On the front ledge of a grinder's bed stands a small hand lever that turns a 14 mm valve stem through 45 degrees; this part guides the stem where it leaves the ledge, holds it down and limits the swing. The stem comes up through a 20 mm hole and has a 19 mm collar just below the ledge's top, and oil of up to 20 bar can creep under its lower end; above, the lever's hub, 34 mm across, carries a 4 mm stop pin that points 6 mm down at a radius of 11 mm, and a spring holds it against one end of the swing with 0.6 N·m. There the pin stands straight behind the stem's axis; the hand swings it clockwise, seen from above, by a ball 95 mm from the axis. Dogs on the table pass 16 mm above the ledge, from 27 mm behind the stem's axis, coolant splashes the place, and 20 are needed a year.

The stem needs a bearing, a hold-down and two stops, and one turned steel ring gives all of them. It is 60 mm across and 14 mm high, so the table's dogs clear its rear edge by 2 mm.

The reamed 14 mm bore guides the stem over the full height. The stem's collar is wider than the bore and meets the ring's underside. Oil can push it up with 154 mm² × 2.0 MPa = 308 N, about 100 N for each of the three M5 screws. Their heads are sunk 6 mm, out of the way of hub and dogs.

An arc groove in the top, 4.1 mm wide and 7 mm deep, takes the stop pin. Its ends let the pin's centre travel 45 degrees. The spring presses the pin on one end with 0.6 N·m / 11 mm = 55 N. The hand presses it harder on the other: a push of 100 N on the ball gives 100 N × 95 mm / 11 mm = 864 N, or 36 MPa on 4 mm × 6 mm of pin, which C45 bears unhardened. The groove leaves 2 mm of wall to the bore. The ring is blackened and oiled against rust.

CAD program (FreeCAD, mm):

```python
"""Lever base: it stands on the ledge at z = 0, round the stem's axis, and +Y points to the rear."""

import math
import FreeCAD as App
import Part
from FreeCAD import Vector

CLEARANCE = 5.5  # M5
COUNTERBORE = 10

LEVER_STEM = 14
LEVER_SWING = 45
LEVER_BASE_H = 14


def polar(radius, angle, centre=Vector(0, 0, 0)):
    return centre + Vector(radius * math.cos(math.radians(angle)), radius * math.sin(math.radians(angle)), 0)


def arc_slot(centre, radius, start, sweep, width):
    """A face along an arc, with round ends."""
    r, end, middle = width / 2, start + sweep, start + sweep / 2
    outward = math.copysign(90, sweep)
    inner, outer = radius - r, radius + r
    edges = [
        Part.Arc(polar(outer, start, centre), polar(outer, middle, centre), polar(outer, end, centre)).toShape(),
        Part.Arc(
            polar(outer, end, centre),
            polar(r, end + outward, polar(radius, end, centre)),
            polar(inner, end, centre),
        ).toShape(),
        Part.Arc(polar(inner, end, centre), polar(inner, middle, centre), polar(inner, start, centre)).toShape(),
        Part.Arc(
            polar(inner, start, centre),
            polar(r, start - outward, polar(radius, start, centre)),
            polar(outer, start, centre),
        ).toShape(),
    ]
    return Part.Face(Part.Wire(edges))


base = Part.makeCylinder(30, LEVER_BASE_H)
rim = [e for e in base.Edges if abs(e.CenterOfMass.z - LEVER_BASE_H) < 1e-6]
base = base.makeFillet(2, rim)

cuts = [Part.makeCylinder(LEVER_STEM / 2, LEVER_BASE_H)]

slot = arc_slot(Vector(0, 0, LEVER_BASE_H - 7), 11, 90, -LEVER_SWING, 4.1)
cuts.append(slot.extrude(Vector(0, 0, 7)))

# clearance holes, with counterbores for the sunk heads
for angle in (60, 180, 300):
    cuts.append(Part.makeCylinder(CLEARANCE / 2, LEVER_BASE_H, polar(22, angle)))
    cuts.append(Part.makeCylinder(COUNTERBORE / 2, 6, polar(22, angle, Vector(0, 0, 8))))

for tool in cuts:
    base = base.cut(tool)

result = base.removeSplitter()
Part.show(result)
```
